Design the first length of a manipulator's forearm, which starts at the elbow and runs out level. Take the elbow's vertical axis as datum. A 55 mm steel spindle passes down through the forearm there and must be rigid with it. A 10 mm end plate that carries a brake caliper sits 39 mm behind the axis, and a second one, which carries a 76 mm round tube, sits 817 mm in front. Both plates are 80 mm square. With a full load the bending at the elbow is 2.4 kN m, through 800,000 lifts, and 300 forearms are built a year.

A straight beam between two square plates asks for stock tube. I saw 80 mm square tube in S355, with a 5 mm wall, to 856 mm, so it meets both plates edge to edge and can be welded all round.

The one machined feature is a 55 mm hole through the top and bottom walls for the spindle. Milled 0.04 mm over size, it holds the spindle upright for welding, and the two walls, 80 mm apart over their outsides, take its moment as a couple.

That hole is also the weak section. The plain tube sees 2.4 kN m / 33,500 mm³ = 72 MPa. With 55 mm cut from both walls, and no help counted from the spindle, the figure is about 170 MPa. Much of that comes and goes with each lift, so this joint still needs a fatigue test. Behind the hole 11.5 mm of tube remains before the rear plate.

The part in build123d (millimetres):

```python
"""Forearm root."""

from build123d import *

pin_play = 0.04
arm_w = 80
arm_corner = 8
elbow_bearing = (55, 90, 23)
forearm_heel = 39
forearm_box = 817
forearm_box_wall = 5


def square_tube(w, wall, corner, start, end):
    """Square hollow section along x."""
    with BuildSketch(Plane.YZ.offset(start)) as section:
        RectangleRounded(w, w, corner)
        RectangleRounded(w - 2 * wall, w - 2 * wall, corner - wall, mode=Mode.SUBTRACT)
    extrude(section.sketch, end - start)


def cope(x, d):
    """Saddle or hole along z for a round boss."""
    with Locations((x, 0, 0)):
        Cylinder((d + pin_play) / 2, 2 * arm_w, mode=Mode.SUBTRACT)


with BuildPart() as p:
    square_tube(arm_w, forearm_box_wall, arm_corner, -forearm_heel, forearm_box)
    cope(0, elbow_bearing[0])

result = p.part
```
